- A trim piece in a second colour for the left side of a chair's base, along the joint between side skirt and rear cover.
- Datum: the point where the rear cover's front edge, drawn on, meets the floor. From there the edge runs through (29, 27), (276, 96), (306, 120) and (312, 168) mm, rearward and up.
- The skirt ends along the same line, moved 0.6 mm forward and 0.6 mm up. Its painted ABS face is almost upright and gently curved, and the trim lies on it.
- Both covers begin 9 mm above the floor.
- No load but knocks from shoes and vacuum cleaners, and wiping.
- 1,500 a year.

A stripe painted on the skirt would need masking on every chair. A separate moulding gets its own colour in one pass, and at 1,500 a year a small, simple mould is reasonable.

The back of the part copies the skirt's outer face, so it beds over its whole area and needs no clips or screws; a two-part polyurethane adhesive holds it. Solvent cement would attack the skirt's paint instead of welding ABS to ABS. How well the adhesive grips on that paint, and the paint on the skirt, must be tested. It is 2.5 mm thick throughout, which moulds without sink marks and gives the stripe a visible edge.

Its rear edge ends flush with the skirt's and keeps the joint open, so the rear cover can still be taken off without touching the trim. The front edge is free. It runs nearly parallel to the joint and makes a band about 18 to 22 mm wide on the long slope, which widens to about 50 mm near the top. The gate sits at the lower end, near the floor, where its mark is least seen.

The model, in build123d:

```python
"""Accent left. Drawn as a side profile: x runs rearward, y up from the floor, and z to the sitter's left from the chair's middle. The datum lies at x = 816, y = 0."""

import math
from functools import cache
from build123d import *

SIDE = Plane.XZ.location


def inward(points, by):
    """A closed, anticlockwise outline moved inward."""
    out = []
    for a, b, c in zip(points[-1:] + points[:-1], points, points[1:] + points[:1]):
        way = ((b - a).normalized() * (c - b).length + (c - b).normalized() * (b - a).length).normalized()
        out.append(b + Vector(-way.Y, way.X) * by)
    return out


def roll(start, end, turn=80):
    """Rings (inset, height) of a rolled edge, from where it stands upright to where it lies flat."""
    turns = [math.radians(turn * k / 3) for k in range(4)]
    return [(round(start[0] + (end[0] - start[0]) * (1 - math.cos(t)) / (1 - math.cos(turns[-1])), 3), round(start[1] + (end[1] - start[1]) * math.sin(t) / math.sin(turns[-1]), 3)) for t in turns]


WELT_HEIGHT = 1.8


def sculpt(outline, runs, inset=0.0, crowned=False, hollow=False, welts=True, slope=0.0):
    """A smooth body lofted along z through copies of a closed outline. runs: lists of rings (inset, height), lofted one by one; a gap between two runs is a piped seam.
    inset: the same body that much smaller all round. crowned: the rings shrink toward the middle. hollow: the underside stays where it is. slope: the rings rise along x."""
    points = [Vector(*p) for p in outline]
    if sum(a.cross(b).Z for a, b in zip(points, points[1:] + points[:1])) < 0:
        points.reverse()
    knots = [0.0]
    for a, b in zip(points, points[1:] + points[:1]):
        knots.append(knots[-1] + (b - a).length)
    low, high = (Vector(pick(p.X for p in points), pick(p.Y for p in points)) for pick in (min, max))
    middle, half = (low + high) / 2, (high - low) / 2
    rings = list(dict.fromkeys(r for run in runs for r in run))
    path = [Vector(rings[0][0] + 1, rings[0][1]), *(Vector(*r) for r in rings), Vector(rings[-1][0] + 1, rings[-1][1])]
    normals = [Vector((b - a).Y, (a - b).X).normalized() for a, b in zip(path, path[1:])]
    shift = {r: (m + n) * (inset / (1 + m.dot(n))) for r, m, n in zip(rings, normals, normals[1:])}
    if hollow:
        shift[rings[0]] = Vector(inset / normals[1].X, 0)

    def wire(depth, height, more):
        ring = [middle + Vector((p - middle).X * (1 - depth / half.X), (p - middle).Y * (1 - depth / half.Y)) for p in points] if crowned else points
        ring = inward(ring, more.X + depth * (not crowned))
        return Wire([Edge.make_spline([p + Vector(0, 0, height + more.Y + slope * p.X) for p in ring], periodic=True, parameters=knots)])

    lofts = [[wire(*r, shift[r]) for r in run] for run in runs]
    for k, (run, after) in enumerate(zip(runs, runs[1:])):
        a, b = run[-1], after[0]
        if a != b:
            bead = [wire(a[0] + (b[0] - a[0]) * t, a[1] + (b[1] - a[1]) * t, shift[a] * (1 - t) + shift[b] * t - Vector(WELT_HEIGHT, 0)) for t in [0.5] * welts]
            lofts.append([lofts[k][-1], *bead, lofts[k + 1][0]])
    skins = [face for wires in lofts for face in Shell.make_loft(wires).faces()]
    return Solid(Shell([Face(lofts[0][0]), *skins, Face(lofts[len(runs) - 1][-1])])).fix()


def mirrored(half):
    """An outline that is symmetric about its first axis, from one half."""
    return half + [(u, -v) for u, v in half[::-1] if v]


def region(*edges):
    """A face bounded by splines (three points or more) and lines, closed by lines between them."""
    with BuildSketch(mode=Mode.PRIVATE) as sketch:
        with BuildLine():
            for run, after in zip(edges, edges[1:] + edges[:1]):
                if len(run) > 1:
                    Spline(run) if len(run) > 2 else Line(run)
                if run[-1] != after[0]:
                    Line(run[-1], after[0])
        make_face()
    return sketch.sketch


def prism(face, low, high):
    return Solid.extrude(face.face().moved(Pos(0, 0, low)), (0, 0, high - low))


SEAM_GAP = 0.6
BASE_FOOT, BASE_SLOPE, BASE_RIDGE = 9, -0.225, 434  # the cover's top lies at BASE_RIDGE + BASE_SLOPE x
BASE_PLAN = mirrored([(200, 0), (220, 290), (262, 333), (310, 339), (380, 340), (500, 340), (750, 340), (1000, 340), (1200, 340), (1355, 340), (1450, 339), (1489, 332), (1508, 308), (1514, 255), (1516, 150), (1517, 0)])
BASE_RINGS = [[(0, -20), (5, BASE_RIDGE - 20)], [(5, BASE_RIDGE - 20), (7, BASE_RIDGE - 9)], roll((7, BASE_RIDGE - 9), (17, BASE_RIDGE), 70)]
ACCENT_FRONT = [(792, 0), (820, 39), (1078, 116), (1073, 158), (1108, 168)]
ACCENT_REAR = [(816, 0), (845, 27), (1092, 96), (1122, 120), (1128, 168)]
ACCENT_THICK, ACCENT_JOINT = 2.5, [(x - SEAM_GAP, z + SEAM_GAP) for x, z in ACCENT_REAR]


@cache
def base_form(inset=0.0):
    with BuildPart(mode=Mode.PRIVATE) as part:
        add(sculpt(BASE_PLAN, BASE_RINGS, inset, hollow=True, slope=BASE_SLOPE))
        split(bisect_by=Plane.XY.offset(BASE_FOOT))
    return part.part


def base_side(inset):
    """The base's shape as a side profile."""
    return base_form(inset).moved(SIDE.inverse())


def polygon(corners):
    return region(*([p] for p in corners))


def accent_stock():
    with BuildPart(mode=Mode.PRIVATE) as part:
        add(prism(polygon(ACCENT_FRONT + ACCENT_JOINT[::-1]), 300, 350))
        add(base_side(0), mode=Mode.SUBTRACT)
    return part.part


@cache
def make_accent_left():
    with BuildPart() as part:
        add(accent_stock())
        add(base_side(-ACCENT_THICK), mode=Mode.INTERSECT)
    return part.part


result = make_accent_left()
```
